Pickers push a loaded parts trolley by a horizontal handle rail. This upright carries one end of the rail. Heights are above the floor.

1. Rail: round tube, 25 outside, axis at 1,106. It meets the upright in a flush corner.
2. Trolley frame: the upright stands against its outer face, which spans heights 267 to 297.
3. A gusset from the frame supports the upright up to height 430.
4. A brace is bolted on with an M6 screw that crosses the upright at height 727, parallel to the rail.
5. Push: 250 N on the rail, at right angles to it, shared by two uprights. They should hold it without the brace.
6. The lower end stays above 200 and will be closed by a plug.
7. Hands and damp cloths touch it all day.

Needed: 400 a year.

For a flush corner the upright must have the rail's outside size, so it is 25 mm round tube, mitred at 45° at the top. Stainless 304 needs no paint where hands would wear it off. Sawing and one drilled hole are all the work.

With 125 N at the rail, the moment at the gusset's top is 125 x 676 = 85 N m. A wall of 2 gives a section modulus of 770 mm³, so the stress is 110 MPa, about half of the yield.

On its axis the tube is 871 long, from height 235 to the rail. Its foot passes the frame by 32, which leaves the end free for the plug.

The brace's 6.6 hole lies 492 from the foot. It runs parallel to the rail, so it pierces the walls near the neutral line for pushing and costs little strength.

The part in OpenSCAD (millimetres):

```openscad
// Handle post. It stands on z = 0, which is 235 above the floor; the rail leaves its top toward +x.

$fn = 96;

CLEAR_6 = 6.6;  // clearance hole
NEAR_D = 25;
TUBE_WALL = 2;
NEAR_FOOT = 235;
NEAR_TOP = 1106;
NEAR_PIVOT = 727;
eps = 0.1;

d = NEAR_D;
length = NEAR_TOP - NEAR_FOOT;
bolts = [NEAR_PIVOT - NEAR_FOOT];

// Everything above a 45 degree plane that falls toward +x.
module mitre() {
    rotate([0, 45, 0])
        translate([-2 * d, -2 * d, 0])
            cube(4 * d);
}

difference() {
    cylinder(d = d, h = length + d);

    translate([0, 0, -eps])
        cylinder(d = d - 2 * TUBE_WALL, h = length + d + 2 * eps);

    translate([0, 0, length])
        mitre();

    for (z = bolts)
        translate([-d / 2 - eps, 0, z])
            rotate([0, 90, 0])
                cylinder(d = CLEAR_6, h = d + 2 * eps);
}
```
